The road wheels of a small crawler need something to keep them central in their forks. One such part goes on each side of each wheel.

- It sits on an 8 mm axle, between a ball bearing and the fork's cheek.
- The bearing's outer face is 17 mm from the wheel's middle and the cheek's inner face 19.6 mm.
- The bearing's inner ring is 12.5 mm across. Its seal and outer ring turn and mustn't be touched.
- The axle's ends are clamped between the cheeks; this part mustn't take that clamping force.
- Side load in a turn: up to 80 N.
- It is slid on by hand after the bearing is pressed home.
- Wet soil and spray reach it.

With twelve in each machine, 1,200 a year are needed.

The gap between bearing and cheek is 2.6 mm. The collar is 2.5 mm long: the 0.1 mm left over makes sure that the cheeks close on the axle's ends and not on the bearings, while the wheel can hardly wander.

Its outside is 11 mm, so it bears on the inner ring alone and stays 0.75 mm inside that ring's edge, clear of the seal. The bore is 8.1 mm, a free slide on the axle.

The face has 43 mm², so 80 N presses with about 2 MPa. Strength doesn't choose the material; wet soil does. Stainless 303 resists it and cuts cleanly. At 1,200 a year the collar is turned and parted from bar, then tumbled to take off the burrs, which would otherwise use up the 0.1 mm.

The model, in build123d:

```python
"""Wheel collar."""

from build123d import *

UP = (Align.CENTER, Align.CENTER, Align.MIN)
PLATE = 3
BEARINGS = {"608": (8, 22, 7, 12.5), "6001": (12, 28, 8, 17.1), "6903": (17, 30, 7, 21.2)}  # bore, outside, width, inner ring
WHEEL_WIDTH = 34
FRAME_GAP = 48
BUSH = (10, 12, 18, 4, 1)  # flanged plain bearing, ISO 3547: bore, outside, flange, length, flange thickness
SIDE_PLAY = 0.4
FORK_INSIDE = FRAME_GAP - 2 * (SIDE_PLAY + BUSH[4] + PLATE)
WHEEL_COLLAR_DIAMETER = 11
COLLAR_PLAY = 0.1
WHEEL_COLLAR_LENGTH = (FORK_INSIDE - WHEEL_WIDTH) / 2 - COLLAR_PLAY


def rims(part, diameter):
    return part.edges().filter_by(GeomType.CIRCLE).filter_by(lambda e: abs(2 * e.radius - diameter) < 1e-6)


outside = WHEEL_COLLAR_DIAMETER
bore = BEARINGS["608"][0] + COLLAR_PLAY
length = WHEEL_COLLAR_LENGTH
edge = 0

with BuildPart() as ring:
    Cylinder(outside / 2, length, align=UP)
    Hole(bore / 2)
    if edge:
        chamfer(rims(ring, outside), edge)

result = ring.part
```
